Middle bone of a robot hand's little finger. It turns on a lower hinge and carries the tip's hinge and motor unit.

Datum: lower hinge axis; x along it, y toward the grip, z toward the tip.
- Upper hinge at z 32.5.
- Below: a 3.5 mm hexagon shaft drives the link. The neighbour's ears leave 7.6 mm between them, a gear hub takes the middle 5.1 mm, and 9 mm discs stand outside.
- Above: discs take ears 1.2 mm thick, 6.4 mm round, inner faces at x ±3.8, on 4.6 mm necks leaning 22° backward. The hexagon turns freely in them.
- The motor unit's foot lies on the inside of the +x wall, with a 2 mm dowel at y −2.5, z 13.5 and an M2 screw at z 17.5.
- A sensor board, 6.2 × 7.2 mm, has its M1.6 screw at z 21.5.
- 0.6 mm leads run inside.
- Load: 10 N at the fingertip, 58 mm from the datum.

The link must be open toward the grip, where the motor lies, and still pass 0.58 N m to the hexagon. A channel does both. It is milled from a block of 7075-T6, strong enough for a 1.2 mm back and 1.2 mm side walls.

The walls are only 5 mm deep over all, so the motor unit stands clear above them. The channel is 7.6 mm wide and takes the unit's foot, the sensor board and the leads.

At the lower end two webs, each 1 mm thick, fit between the neighbour's ears with 0.2 mm a side and straddle the gear hub. Their hexagons are broached 3.58 mm across flats. The full 10 mm width starts 5 mm above the hinge, which clears the 9 mm discs by 0.5 mm.

At the top the walls become the ears, with 4.9 mm holes that clear the hexagon's 4.04 mm corners. The back stops short of both hinges and leaves windows for the gears.

CAD program (CadQuery, mm):

```python
"""Little second link."""

from math import acos, atan2, cos, hypot, radians, sin, sqrt, pi
import cadquery as cq

EAR = 1.2  # thickness of ears and side walls
SIDE_PLAY = 0.2  # between an ear and the web inside it
PIN = 2  # reamed holes of all pins, which are hardened, and pressed in with 0.01 to 0.02 of interference
NECK_SHARE, NECK_LEAN, NECK_FILLET = 0.72, 22, 1.6  # an ear's neck, which keys the disc
HEX_TURN = 30
HEX_PLAY = 0.08
EAR_HOLE = 1.4


class Knuckle:
    """Disc and ear diameters, half width over the ears, web thickness, and the shaft's width across flats."""

    def __init__(self, d, ear, half, web, shaft):
        self.d, self.ear, self.half, self.web, self.shaft = d, ear, half, web, shaft
        self.ear_in = half - EAR
        self.web_out = self.ear_in - SIDE_PLAY
        self.web_in = self.web_out - web


K9 = Knuckle(9, 7, 5, 1, 3.5)
K8 = Knuckle(8, 6.4, 5, 1, 3.5)
FINE_MODULE = 0.3
FINE_WORM_D = 3

# the tip's sector, and the keel of the barrel that drives it
teeth = 36
pitch = FINE_MODULE * teeth / 2
tip = pitch + FINE_MODULE
apart = pitch + FINE_WORM_D / 2
keel, deep = (20.9, 13.1), 11.3
KEEL_EDGE = 1.9

length, base, top, back = 32.5, K9, K8, 5.6
LINK_FLOOR, LINK_DEPTH, LINK_BEVEL = 1.2, 5, 0.5  # thickness of the back, depth over the side walls, chamfer between them
BASE_WINDOW, TOP_WINDOW = 3, 1.8  # gaps between the back and the discs
LINK_SPOT = (2.8, 0.15)  # sunk ring round the upper hole in a link's back
SENSOR_L = 7.2
SENSOR_HOLE = 1.9

wall, floor = LINK_DEPTH - back, LINK_FLOOR - back
start, window = base.d / 2 + 5, base.d / 2 + BASE_WINDOW
shoulder = base.d / 2 + 0.5
sensor_screw = length - tip - SENSOR_L + SENSOR_HOLE  # the board ends just short of the sector's teeth

# the dowel and the screw in the barrel's keel, as (y, z)
hole_y = apart + KEEL_EDGE - deep
dowel_at = (hole_y, length + KEEL_EDGE - keel[0])
screw_at = (hole_y, length - KEEL_EDGE - keel[1])

# an ear with its neck, which leaves downward and leans toward the back
a = radians(NECK_LEAN)
r, w, f = top.ear / 2, NECK_SHARE * top.ear / 2, NECK_FILLET
drop = sqrt((r + f) ** 2 - (w + f) ** 2)
touch = ((w + f) * r / (r + f), -drop * r / (r + f))
half_turn = atan2(drop, w + f) / 2
middle = (w + f - f * cos(half_turn), -drop + f * sin(half_turn))  # of the neck's fillet


def leaned(u, v):
    """A point of the upright ear, as (y, z) in the link."""
    return u * cos(a) + v * sin(a), length - u * sin(a) + v * cos(a)


def neck(side, y):
    """Where an edge of the neck reaches y."""
    return y, length + (y * cos(a) - side * w) / sin(a)


side = (
    cq.Workplane("YZ")
    .moveTo(-back, window - 1)
    .lineTo(-back + 1.6, shoulder)
    .lineTo(wall, shoulder)
    .lineTo(*neck(1, wall))
    .lineTo(*leaned(w, -drop))
    .threePointArc(leaned(*middle), leaned(*touch))
    .threePointArc(leaned(0, r), leaned(-touch[0], touch[1]))
    .threePointArc(leaned(-middle[0], middle[1]), leaned(-w, -drop))
    .lineTo(*neck(-1, -back))
    .close()
    .extrude(top.half, both=True)
)

# the side view of the link's base: its hub, which runs up to the corners
hub = base.ear / 2
front, rear = (wall, start - 0.4), (-back, window - 1)
out = atan2(front[1], front[0]) - acos(hub / hypot(*front))
back_in = atan2(rear[1], rear[0]) + acos(hub / hypot(*rear))
mid = (out + back_in) / 2 + pi
webs = (
    cq.Workplane("YZ")
    .moveTo(hub * cos(out), hub * sin(out))
    .lineTo(*front)
    .lineTo(-back, start + 1)
    .lineTo(*rear)
    .lineTo(hub * cos(back_in), hub * sin(back_in))
    .threePointArc((hub * cos(mid), hub * sin(mid)), (hub * cos(out), hub * sin(out)))
    .close()
    .extrude(base.web_out, both=True)
)

bevel = (
    cq.Workplane("XY", origin=(0, 0, -10))
    .moveTo(top.half - LINK_BEVEL, -back)
    .lineTo(top.half + 0.7, -back + LINK_BEVEL + 0.7)
    .lineTo(top.half + 0.7, -back)
    .close()
    .extrude(length + 20)
)
part = side.union(webs).cut(bevel).cut(bevel.mirror("YZ"))


def pocket(half_width, y, z0, z1, depth):
    return cq.Workplane("XY", origin=(0, y, z0)).box(2 * half_width, depth, z1 - z0, centered=(True, False, False))


# channel for the barrel's keel, the sensor and the leads
part = (
    part.cut(pocket(top.ear_in, floor, start, length + 10, 20).edges("|Y").fillet(1.5))
    .cut(pocket(base.web_in, floor, -10, start + 2, 20))
    .cut(pocket(base.web_in, -back, -10, window, LINK_FLOOR).edges("|Y").fillet(1))
    .cut(pocket(top.ear_in, -back, length - top.d / 2 - TOP_WINDOW, length + 10, LINK_FLOOR).edges("|Y").fillet(1))
)

# hinges
part = part.cut(
    cq.Workplane("YZ")
    .transformed(rotate=(0, 0, HEX_TURN))
    .polygon(6, 2 * (base.shaft + HEX_PLAY) / sqrt(3))
    .extrude(10, both=True)
).cut(
    cq.Workplane("YZ")
    .moveTo(0, length)
    .circle((top.shaft + EAR_HOLE) / 2)
    .extrude(10, both=True)
)

# dowel and screw in one side wall
far = cq.Workplane("YZ", origin=(top.ear_in, 0, 0))
part = part.cut(far.moveTo(*dowel_at).circle(PIN / 2).extrude(2 * EAR))
part = part.cut(far.moveTo(*screw_at).circle(2.1 / 2).extrude(2 * EAR))

# holes in the back
result = (
    part.copyWorkplane(cq.Workplane("XZ", origin=(0, -back, 0)))
    .pushPoints([(0, sensor_screw)])
    .cboreHole(1.6, *LINK_SPOT)
    .copyWorkplane(cq.Workplane("XZ", origin=(0, -back, 0)))
    .pushPoints([(0, window + 1.6)])
    .hole(0.8)
)
```
